Patients are wheeled up a short steel ramp onto a treadmill, and the painted plate is too slippery. I'd like a covering for it. The plate is flat, 848 mm long up the slope and 818 wide, at 11° to the floor. Along both long edges stand upright side plates, welded to it on the inside corner. At the top the ramp meets a level surface that lies 3 mm above the plate, and small front wheels must not catch there. At the foot the plate ends square, with its top edge 7 mm above the floor.

Load is a 135 kg patient in a 25 kg wheelchair, with a therapist pushing in indoor shoes. It gets mopped daily with disinfectant. One per machine, 60 machines a year.

Shoes and tyres need grip: at 11° the friction has to exceed tan 11° = 0.19 before anyone pushes. The push asks for far more. A therapist of 70 kg has to hold (160 + 70) × 9.81 × sin 11° = 430 N along the slope with 70 × 9.81 × cos 11° = 674 N on the shoes, which takes a friction of 0.64. Dry rubber gives that under a rubber sole, with little to spare, and stands mopping.

Wet, a smooth sheet would miss it: under a film of disinfectant it can fall to about 0.3, half of what the push needs. So the sheet is fine-ribbed rubber, 3 mm thick over the ribs, with the ribs across the slope and room for the film between them. That they hold 0.64 when wet isn't shown, so the ramp must also be dried after mopping before anyone is pushed up it.

The sheet is 3 mm thick, so its top comes level with the surface above the ramp and leaves no lip for a front wheel. It covers the plate's full 848 mm length. At the foot a square end would raise the step from the floor from 7 to 10 mm. So that end is bevelled on top to 1 mm thick over the last 10 mm, which leaves 8 mm, nearly all of it the plate's own. Its width is 808 mm, 5 less than the plate on each side, so it lies flat beside the welds of the side plates.

It is glued over its whole area. The chair rolls, so the pull reaches the glue under the therapist's shoes: 430 N under one shoe, on about 0.01 m², is 43 kPa, less than a tenth of what a contact adhesive for rubber on painted steel holds in shear. The corners are rounded by 3 mm. It is cut straight from sheet and the bevel is ground on afterwards, so there is no die to pay for.

The part in FreeCAD (millimetres):

```python
"""Ramp mat."""

import FreeCAD as App
import Part
from FreeCAD import Vector

RAMP_HALF = 409
MAT_T = 3  # over the fine ribs, which run across the slope and aren't drawn
RAMP_LENGTH = 848
BEVEL = (10, 2)  # length and drop of the bevel at the foot


def panel(length, width, thickness, radius=3):
    box = Part.makeBox(length, width, thickness, Vector(-length / 2, -width / 2, -thickness / 2))
    upright = [e for e in box.Edges if abs(e.CenterOfMass.z) < 1e-6]
    return box.makeFillet(radius, upright)


piece = panel(RAMP_LENGTH, 2 * RAMP_HALF - 10, MAT_T)
foot, top = RAMP_LENGTH / 2, MAT_T / 2  # x runs down the slope
length, drop = BEVEL
points = [(foot - 2 * length, top + drop), (foot + length, top - 2 * drop), (foot + length, top + drop)]
profile = Part.makePolygon([Vector(x, -RAMP_HALF, z) for x, z in points + points[:1]])
wedge = Part.Face(profile).extrude(Vector(0, 2 * RAMP_HALF, 0))

result = piece.cut(wedge)
Part.show(result)
```
